- Inner wall of a computer case; it carries the boards and comes out with them.
- Datum: middle of the case's underside; x across, y along, z up.
- Case floor: top at z = 1.5, screw holes for M3 at x = 1, y = −95, 15, 125. Inside height ends at z = 198; length is ±158, but a fan and the port module fill the −y end as far as y = −133.5.
- Graphics card, 0.65 kg, face at x = −12: M3 threads at y −20, 100 and z 60, 140.
- Main board with cooler, 0.94 kg, back at x = −0.5, on the other side: M3 holes at (y, z) = (146.2, 178.7), (123.4, 21.2), (−8.7, 178.7), (−8.7, 21.2).
- Supply, 0.28 kg, on the board's side: M3 threads at y −90, z 27 and 173.
- A ribbon passes over the top; a 4 mm lead crosses near y −44, z 170.
- Turning pushes along y, braking along x, each with up to 0.7 of the weight.
- Ten a year.

Boards on both sides of one wall make a sandwich that can be wired on the bench, then lowered in and held by three screws from below. It is a 1.5 mm 5052 sheet, laser-cut and bent once.

The three loads weigh 1.9 kg, so braking pushes across the wall with 13 N at about 100 mm height. That is 1.3 N·m over a 282 × 1.5 mm bend, or 12 MPa.

The wall stops at z = 188, which leaves 10 mm above it for the ribbon. A 24 × 20 mm window with round corners passes the card's lead. Left square from the laser, the top edge and the window's rim could chafe ribbon and lead on a moving cart, so both are broken by 0.4 mm on both faces. The 22 mm foot and the main board's four points have 4.2 mm holes for clinch nuts, because the sheet is too thin to tap. The main board then stands on 10 mm spacers. Card and supply bring their own threads, so they need only clearance holes.

CAD program (build123d, mm):

```python
"""Case spine. Carries the graphics card on one side, main board and supply on the other."""

from build123d import *

THIN = (1.5, 1.5)
CASE_L = 320
SPINE_X, SPINE_Y, SPINE_L, SPINE_H, SPINE_FOOT, SPINE_SCREW = -12, 15, 282, 188, 22, (13, 110)
ITX = 170
ITX_Z = 100
ITX_GAP = 2.1
ITX_HOLES = [(10.16, 6.35), (33.02, 163.83), (165.1, 6.35), (165.1, 163.83)]  # mini-ITX, from the sockets' edge and the slot's edge
ITX_EDGE, ITX_TOP = CASE_L / 2 - THIN[0] - ITX_GAP, ITX_Z + ITX / 2
CARD_Y = 40
CARD_Z = 100
CARD_HOLES = (120, 80)
SUPPLY_Y = -90
SUPPLY_HOLES = 146
SPINE_WAY_AT, SPINE_WAY = (-44, 170), (24, 20, 6)  # for the graphics card's lead
SPINE_EDGE = 0.4  # broken on both faces, where ribbon and lead pass
CLEAR = {3: 3.4, 4: 4.5, 5: 5.5, 6: 6.6, 8: 9}
CLINCH_HOLE = {3: 4.2, 4: 5.4, 5: 6.4}
X = Vector(1, 0, 0)
Z = Vector(0, 0, 1)
CUT = Mode.SUBTRACT
UP = (Align.CENTER, Align.CENTER, Align.MIN)


def corners(dx, dy, x=0, y=0):
    return [(x + i * dx / 2, y + j * dy / 2) for i in (-1, 1) for j in (-1, 1)]


def spot(at, z=Z, x=None):
    """A place whose z axis points along z."""
    return Location(Plane(at, x_dir=x, z_dir=z))


def rod(d, length, starts, way=Z, mode=Mode.ADD):
    """Cylinders that run along way from each start."""
    with Locations([spot(at, way) for at in starts]):
        Cylinder(d / 2, length, align=UP, mode=mode)


def drill(d, depth, starts, way=-Z):
    rod(d, depth, starts, way, CUT)


def on(z, points):
    return [(x, y, z) for x, y in points]


def bent_section(plane, points, sheet):
    """The section of a bent strip whose outside runs through points, turning left at each."""
    t, r = sheet
    outside = [Vector(p) for p in points]
    inward = [Z.cross((b - a).normalized()) * t for a, b in zip(outside, outside[1:])]
    inside = [p + u + v for p, u, v in zip(outside, [Vector(), *inward], [*inward, Vector()])]
    with BuildSketch(plane) as section:
        Polygon(*outside, *reversed(inside), align=None)
        for bends, radius in ((inside[1:-1], r), (outside[1:-1], r + t)):
            fillet([v for v in section.vertices() if any((Vector(v) - p).length < 1e-6 for p in bends)], radius)
    return section.sketch


SPINE_SCREWS = [(SPINE_X + SPINE_SCREW[0], SPINE_Y + k * SPINE_SCREW[1]) for k in (-1, 0, 1)]
CASE_T = THIN[0]
ITX_SCREWS = [(ITX_EDGE - back, ITX_TOP - down) for back, down in ITX_HOLES]
CARD_SCREWS = corners(*CARD_HOLES, CARD_Y, CARD_Z)
SUPPLY_SCREWS = [(SUPPLY_Y, ITX_Z + s * SUPPLY_HOLES / 2) for s in (-1, 1)]

with BuildPart() as spine:
    section = bent_section(Plane.XZ.offset(-SPINE_Y), [(SPINE_X, SPINE_H), (SPINE_X, CASE_T), (SPINE_X + SPINE_FOOT, CASE_T)], THIN)
    extrude(section, amount=SPINE_L / 2, both=True)
    drill(CLINCH_HOLE[3], CASE_T, on(CASE_T, SPINE_SCREWS), Z)
    drill(CLINCH_HOLE[3], CASE_T, [(SPINE_X, y, z) for y, z in ITX_SCREWS], X)
    drill(CLEAR[3], CASE_T, [(SPINE_X, y, z) for y, z in CARD_SCREWS + SUPPLY_SCREWS], X)
    with BuildSketch(Plane.YZ.offset(SPINE_X)):
        with Locations(SPINE_WAY_AT):
            RectangleRounded(*SPINE_WAY)
    extrude(amount=CASE_T, mode=CUT)
    top = spine.edges().filter_by(Axis.Y).group_by(Axis.Z)[-1]
    window = [rim for wall in spine.faces().filter_by(Axis.X) for rim in wall.inner_wires() if rim.length > SPINE_WAY[0]]  # the screw holes' rims are shorter
    chamfer([*top, *[edge for rim in window for edge in rim.edges()]], SPINE_EDGE)

result = spine.part
```
